The head nods on a hinge that stands on the neck's turning flange. Design the piece that joins the two.

Measure from the flange's face on the neck's axis, with y along the hinge. The flange has M3 threads at x ±15, y ±6.5. The hinge axis lies 48.5 up. At y 24 is the face of a 5 mm spacer on the servo's output, with a boss 7 mm wide and 2 high that centres the piece. Round the boss, on a 16 mm circle, four M2 screws pass through the spacer into the output's threads, which start at y 19.

The far side is closed by a separate cheek, 24 wide, whose inner face lies at y −24. It finds its own place on the servo and is then held by two M3 screws at x ±6, 16 up. The head's leads pass the middle in a bush for a 14 mm hole.

Somebody may push an ear, 134 above the hinge axis, with 55 N along the hinge; the servo stalls at 4.1 N m. Dry, indoors, 100 a year.

One bent strip does this job: a base on the flange, a tall cheek on the servo's output, and a short lip for the separate cheek. I cut it from 2.66 mm S355. The push bends the tall cheek with 55 x 48.5 = 2,670 N mm and, tilting the head, lifts it with 150 N. At the flange's screws that makes 5,500 N mm, about 170 MPa; aluminium would be near its yield.

The cheek's inner face stands at 24 mm. Its 7 mm hole is reamed, because it centres the hinge on the boss; the four screw holes round it have clearance. At stall each of those screws carries 4.1/(4 x 0.008) = 128 N.

The lip is 23 mm high with its outer face at −24, and has two pressed-in M3 nuts, since the screws come from outside. The base widens to 39 mm to reach the flange's threads, and has the 14 mm hole for the bush.

The model, in build123d:

```python
"""Neck yoke."""

import math
from typing import NamedTuple
from build123d import *

NOD_Z = 1285
SHEET_THICK = 4.76
SHEET = 2.66
LEAD_HOLE = 14
NECK_PLATE_TOP = 1172
FLANGE_FACE = 64.5
FLANGE_HOLES = [(x, y) for x in (-6.5, 6.5) for y in (-15, 15)]
FORK_W = 48
HORN_BOSS = 7
YOKE_CHEEK = 12
YOKE_HEAD = 13
LIP_H = 23
HOOK_Z = 17
HOOK_EAR = (4, 6)


class Servo(NamedTuple):
    """A bus servo about its output axis z: the front face is z = 0 and the tail points to -x."""
    length: float
    width: float
    depth: float
    nose: float
    horn: float
    pcd: float
    screw: float
    face_holes: tuple
    side_holes: tuple  # x, and z from the middle of the depth


MEDIUM = Servo(46.5, 28.5, 34, 11.25, 20.5, 16, 2, ((-19, -9), (-19, 9), (-30, -9), (-30, 9)), ((-2, 0), (-24, 0), (-14, -8), (-14, 8)))
CUT = Mode.SUBTRACT
UP = (0, 0, 1)
BOTH = (1, -1)
CLEAR = {2: 2.4, 2.5: 2.9, 3: 3.4, 4: 4.5, 5: 5.5, 6: 6.6, 8: 9}  # clearance holes
CLINCH = {3: (4.2, 6.3, 1.5), 4: (5.4, 7.9, 2)}  # self-clinching nuts: shank, body, height


def rod(at, way, d, start, end):
    """A cylinder along way, from start to end as measured from at."""
    way = Vector(way).normalized()
    return Solid.make_cylinder(d / 2, end - start, Plane(Vector(at) + way * start, z_dir=way))


def facing(at, way):
    return Location(Plane(Vector(at), z_dir=Vector(way)))


def circle_points(d, count=4, start=45):
    return [(d / 2 * math.cos(a), d / 2 * math.sin(a)) for a in (math.radians(start + k * 360 / count) for k in range(count))]


def holes(points, d):
    """Round holes in the sketch that is being built."""
    with Locations(*points):
        Circle(d / 2, mode=CUT)


def turned(*points):
    """The solid of revolution about z of a profile of (diameter, z)."""
    return Solid.revolve(Face(Wire.make_polygon([(d / 2, 0, z) for d, z in points])), 360, Axis.Z)


class Blank(NamedTuple):
    """A laser-cut flat, its bends (from, to, angle) and the holes that are machined afterwards ((x, y), kind, size)."""
    flat: Sketch
    thickness: float
    bends: tuple = ()
    machined: tuple = ()
    base: tuple = (0, 0)


K_FACTOR = 0.38
LEAD_CHAMFER = 0.3  # at both mouths of a reamed hole


def bend_radius(t):
    """Inside a bend; the thick aluminium needs more."""
    return 1.5 * t if t == SHEET_THICK else t


def allowance(t, angle=90):
    return math.radians(abs(angle)) * (bend_radius(t) + K_FACTOR * t)


def bend_line(outside, t):
    """Where the bend line lies for a square flange whose outer face stands at outside."""
    return outside - t - bend_radius(t) + allowance(t) / 2


def on_flange(outside, height, t):
    """Where a place on that flange lies in the flat, height above the outer face of the base."""
    return outside - 2 * (t + bend_radius(t)) + allowance(t) + height


def tapped(points, size):
    return tuple((p, "tap", size) for p in points)


def bored(points, d):
    return tuple((p, "drill", d) for p in points)


def reamed(points, d):
    return tuple((p, "ream", d) for p in points)


def for_nuts(points, size):
    return bored(points, CLINCH[size][0])


def folding(blank):
    """The flat faces of a blank, each with its place in the bent piece, and the solids of its bends."""
    t, zones = blank.thickness, []
    for start, end, angle in blank.bends:
        along, middle = Vector(*end) - Vector(*start), (Vector(*start) + Vector(*end)) / 2
        zones.append((middle, along.normalized().cross(Vector(UP)), along.length, allowance(t, angle), angle))
    strips = [Face.make_rect(wide, length + 0.02, Plane(middle, x_dir=across, z_dir=UP)) for middle, across, length, wide, _ in zones]
    faces = blank.flat.cut(*strips).faces() if strips else blank.flat.faces()
    face_at = lambda point: min(faces, key=lambda f: f.distance_to(point))
    placed, curves = [(face_at(Vector(*blank.base)), Location())], []
    for face, place in placed:
        for zone in list(zones):
            middle, across, length, wide, angle = zone
            for way in (across, -across):
                if zone in zones and face.distance_to(middle - way * (wide / 2 + 0.05)) < 0.01:
                    zones.remove(zone)
                    start = middle - way * wide / 2
                    hinge = Axis(start + Vector(0, 0, t + bend_radius(t) if angle > 0 else -bend_radius(t)), way.cross(Vector(UP)) * math.copysign(1, angle))
                    cut = Face.make_rect(t, length, Plane(start + Vector(0, 0, t / 2), x_dir=UP, z_dir=way))
                    curves.append(Solid.revolve(cut, abs(angle), hinge).moved(place))
                    turn = Pos(hinge.position) * Location((0, 0, 0), hinge.direction, abs(angle)) * Pos(-hinge.position)
                    placed.append((face_at(middle + way * (wide / 2 + 0.05)), place * turn * Pos(-way * wide)))
    return placed, curves


def machined_holes(blank, placed):
    """Each machined hole in the bent piece: its mouth on the flat's underside, the outward way, kind and size."""
    places = [(min(placed, key=lambda fp: fp[0].distance_to(Vector(*point)))[1] * Pos(*point), kind, size) for point, kind, size in blank.machined]
    return [(place.position, -Plane(place).z_dir, kind, size) for place, kind, size in places]


def lead_in(at, way, d):
    """The chamfer of a hole whose mouth is at, looking along way."""
    return turned((0, -2 * LEAD_CHAMFER), (d - 2 * LEAD_CHAMFER, -2 * LEAD_CHAMFER), (d + 4 * LEAD_CHAMFER, LEAD_CHAMFER), (0, LEAD_CHAMFER)).moved(facing(at, way))


FORK_OUT = FORK_W / 2 + SHEET


def across_x(y, half, angle=90):
    return (-half, y), (half, y), angle


def horn_cheek(reach, half_width, head, servo, far_end):
    """Adds a strip from far_end to a cheek for the servo's horn, whose axis lies reach above the base; gives that axis."""
    axis = on_flange(FORK_OUT, reach, SHEET)
    with Locations((0, (axis + far_end) / 2)):
        Rectangle(2 * half_width, axis - far_end)
    with Locations((0, axis)):
        Circle(head)
    holes([(x, axis + y) for x, y in circle_points(servo.pcd)], CLEAR[servo.screw])
    return axis


def lip_screws(half_width):
    """Where an idler cheek is screwed to its link: x, and the height above the base."""
    return [(s * (half_width - 6), LIP_H - 7) for s in BOTH]


def cover_ears(top, half_width):
    with Locations((0, top)):
        RectangleRounded(2 * (half_width + HOOK_EAR[0]), HOOK_EAR[1], 1, align=(Align.CENTER, Align.MAX))


def link(reach, half_width, head, servo, screws, draw_base, standoffs=()):
    """Horn cheek, base, and a lip for the idler cheek; screws are those of its cover."""
    lip = lambda height: -on_flange(FORK_W / 2, height, SHEET)
    with BuildSketch() as flat:
        axis = horn_cheek(reach, half_width, head, servo, lip(LIP_H))
        if screws:
            cover_ears(axis - reach + HOOK_Z, half_width)
        base = draw_base() + tapped([(x, axis + z) for x, z in standoffs], 3)
    return Blank(flat.sketch, SHEET, [across_x(-bend_line(FORK_W / 2, SHEET), half_width), across_x(bend_line(FORK_OUT, SHEET), half_width)],
                 base + reamed([(0, axis)], HORN_BOSS) + tapped([(x, axis + z) for x, z in screws], 2.5) + for_nuts([(x, lip(z)) for x, z in lip_screws(half_width)], 3), (17, 0))


YOKE_Z = NECK_PLATE_TOP + FLANGE_FACE
YOKE_REACH = NOD_Z - YOKE_Z


def yoke_base():
    RectangleRounded(39, 26, 5)
    holes([(y, x) for x, y in FLANGE_HOLES], CLEAR[3])
    holes([(0, 0)], LEAD_HOLE)
    return ()


def blank_neck_yoke():
    return link(YOKE_REACH, YOKE_CHEEK, YOKE_HEAD, MEDIUM, (), yoke_base)


blank = blank_neck_yoke()

placed, curves = folding(blank)
with BuildPart() as piece:
    add([Solid.extrude(face, (0, 0, blank.thickness)).moved(place) for face, place in placed] + curves)
    for at, way, kind, size in machined_holes(blank, placed):
        add(rod(at, way, size, -blank.thickness - 0.5, 0.5), mode=CUT)
        if kind == "ream":
            add([lead_in(at, way, size), lead_in(at - way * blank.thickness, -way, size)], mode=CUT)

result = piece.part
```
